The driving pawl of a hand-charged spring mechanism needs a pivot that stands out from one side of a swinging steel arm. The pawl is 8 mm thick with a 10 mm bore, must rock freely and may not slip off; the arm is 5 mm thick with an 8 mm hole and lies right beside it. At the hardest pull the pawl loads the pivot with 1.3 kN across its axis, and it clicks over some 20 teeth in each of 10,000 chargings. The joint with the arm has to stay tight for life without service, for 3,000 mechanisms a year.

Supported at one end only, the pivot is kept as short as the pawl allows. The journal is 9.94 mm in diameter and 8.3 mm long, which gives the pawl 0.3 mm of end play. A head of 14 × 2 mm keeps it on.

At the arm the stud steps down to 8 mm. The shoulder bears on one face, and the tail is spun over to an 11 mm head, 2 mm high, on the other. This clamps the arm without a thread that could work loose. The step is also the weakest section: 1.3 kN acts 4.1 mm from the arm's face, which bends the 8 mm neck with about 105 MPa.

Soft C10C suits both needs. It bears that stress, and its tail spreads without cracking, which a hardened pin's wouldn't. The stud is turned from bar, with a plain tail 3.8 mm longer than the arm is thick, just enough metal for the head. Phosphating holds grease on the journal.

CAD program (CadQuery, mm):

```python
"""Pawl stud."""

import cadquery as cq

PIN_D = 8
ROD_D = 10
RUN = 0.06  # a running fit's play, off the shaft
RATCHET_X = (35.2, 47.2, 55.2)
PAWL_ARM_X = (55.3, 60.3)

head, high = 11, 2
edge = 0.4
start, end = RATCHET_X[1] - 2.2, PAWL_ARM_X[1] + high
first, last = 14 / 2, head / 2

# The stud as fitted, its plain tail already spun over to the 11 mm head; both ends are chamfered.
result = (
    cq.Workplane("XY")
    .polyline(
        [
            (start, 0),
            (start, first - edge),
            (start + edge, first),
            (RATCHET_X[1] - 0.2, first),
            (RATCHET_X[1] - 0.2, (ROD_D - RUN) / 2),
            (PAWL_ARM_X[0], (ROD_D - RUN) / 2),
            (PAWL_ARM_X[0], PIN_D / 2),
            (PAWL_ARM_X[1], PIN_D / 2),
            (PAWL_ARM_X[1], last),
            (end - edge, last),
            (end, last - edge),
            (end, 0),
        ]
    )
    .close()
    .revolve(360, (0, 0, 0), (1, 0, 0))
)
```
